A water-landing drone carries a submersible in a belly cage, and this rib closes the cage at either end; both ends use the same piece. Measured from the centre line and up from the ground, six 16 mm tubes pass through it at ±54/268, ±191/203 and ±258/84 mm, and a loading floor rests on it with its underside at 26.8 mm. The submersible, 340 mm wide, passes through between heights 28 and 181. At the rear, M4 screws at ±24/268 and ±28/16 hold fittings, and a 4 mm tether crosses the middle at a height of about 283 mm, swinging 5 mm each way; it must go in from above. Rubber feet under the lower corners, about 265 mm out, each take 350 N in a hard landing. It lives in salt water; 40 are needed a year.

Everything that meets this rib lies in one plane, so it is a flat laser-cut plate, 2.5 mm of 6061-T6, welded to the tubes and anodised with the cage. The tube holes are 16.3 mm, which lets the tubes slide through before welding.

The outline is a closed hoop, 548 mm wide, with its top at 286. Its sill runs from 7 to 26.8 mm, so the floor lies straight on it. The outer tube stands almost above the foot, 258 against 265 mm, so a landing load reaches it with little bending of the side.

Two curved slots, 15 mm wide, lighten each side and leave struts of roughly 10 to 14 mm. The crown has an open notch, 20 mm wide with its floor at 274, so the tether drops in without being cut; 26 mm of plate remains under it. Both ends carry the notch and all four screw holes, which makes one part serve twice.

The part in build123d (millimetres):

```python
"""End hoop."""

from build123d import *

CLEAR = {3: 3.4, 4: 4.5, 5: 5.5, 6: 6.6}  # clearance holes
HOOP_T = 2.5
END_CROWN = (68, 286)
HOOP_OUT = ((152, 254), (204, 214), (253, 142), (274, 70))
HOOP_IN = ((60, 248), (128, 221), (180, 180), (223, 122), (244, 58))
HOOP_SLOTS = (((104, 256), (140, 239), (171, 218)), ((209, 180), (232, 144), (248, 108)))
SLIP_Z, SLIP_T = 28, 1.2  # the slipway, on which the submersible slides in
HOOP_SLOT_W = 15
GUSSET = ((236, 42), (204, SLIP_Z - SLIP_T))
SILL = (7, SLIP_Z - SLIP_T)
FOOT_W = 18
FOOT_SOLE = 4
RAIL_D = 16
RAIL_PLAY = 0.3
RAILS = [(s * y, z) for y, z in ((54, 268), (191, 203), (258, 84)) for s in (-1, 1)]
CROWN_Z = 268
CROWN_NOTCH = (20, 274)
CROWN_SCREW = 24
SILL_SCREW = (28, 16)


def hoop(crown, way, screws):
    """A rib of the cage, flat: x across the cage, y up; way is what it leaves open in its crown."""
    edge = HOOP_OUT[-1][0]
    with BuildPart() as rib:
        with BuildSketch():
            with BuildLine():
                Line((0, crown[1]), crown)
                ThreePointArc(crown, *HOOP_OUT[:2])
                ThreePointArc(*HOOP_OUT[1:])
                Polyline(HOOP_OUT[-1], (edge, FOOT_SOLE), (edge - FOOT_W, FOOT_SOLE), (edge - FOOT_W, SILL[0]), (0, SILL[0]))
                Polyline((0, HOOP_IN[0][1]), HOOP_IN[0])
                ThreePointArc(*HOOP_IN[:3])
                ThreePointArc(*HOOP_IN[2:])
                Polyline(HOOP_IN[-1], *GUSSET, (0, SILL[1]))
                Line((0, crown[1]), (0, HOOP_IN[0][1]))
                Line((0, SILL[1]), (0, SILL[0]))
            make_face()
            for slot in HOOP_SLOTS:  # they leave two bowed struts
                SlotArc(Edge.make_three_point_arc(*slot), HOOP_SLOT_W, mode=Mode.SUBTRACT)
            mirror(about=Plane.YZ)
            with Locations(*RAILS):
                Circle((RAIL_D + RAIL_PLAY) / 2, mode=Mode.SUBTRACT)
            add(way, mode=Mode.SUBTRACT)
            with Locations(*screws):
                Circle(CLEAR[4] / 2, mode=Mode.SUBTRACT)
        extrude(amount=HOOP_T, dir=(0, 0, 1))
    return rib.part


CROWN_SCREWS = [(s * CROWN_SCREW, CROWN_Z) for s in (-1, 1)]
SILL_SCREWS = [(s * SILL_SCREW[0], SILL_SCREW[1]) for s in (-1, 1)]

with BuildSketch() as notch:  # the tether is laid into it from above
    with Locations((0, CROWN_NOTCH[1])):
        RectangleRounded(CROWN_NOTCH[0], 30, 5, align=(Align.CENTER, Align.MIN))

result = hoop(END_CROWN, notch.sketch, CROWN_SCREWS + SILL_SCREWS)
```
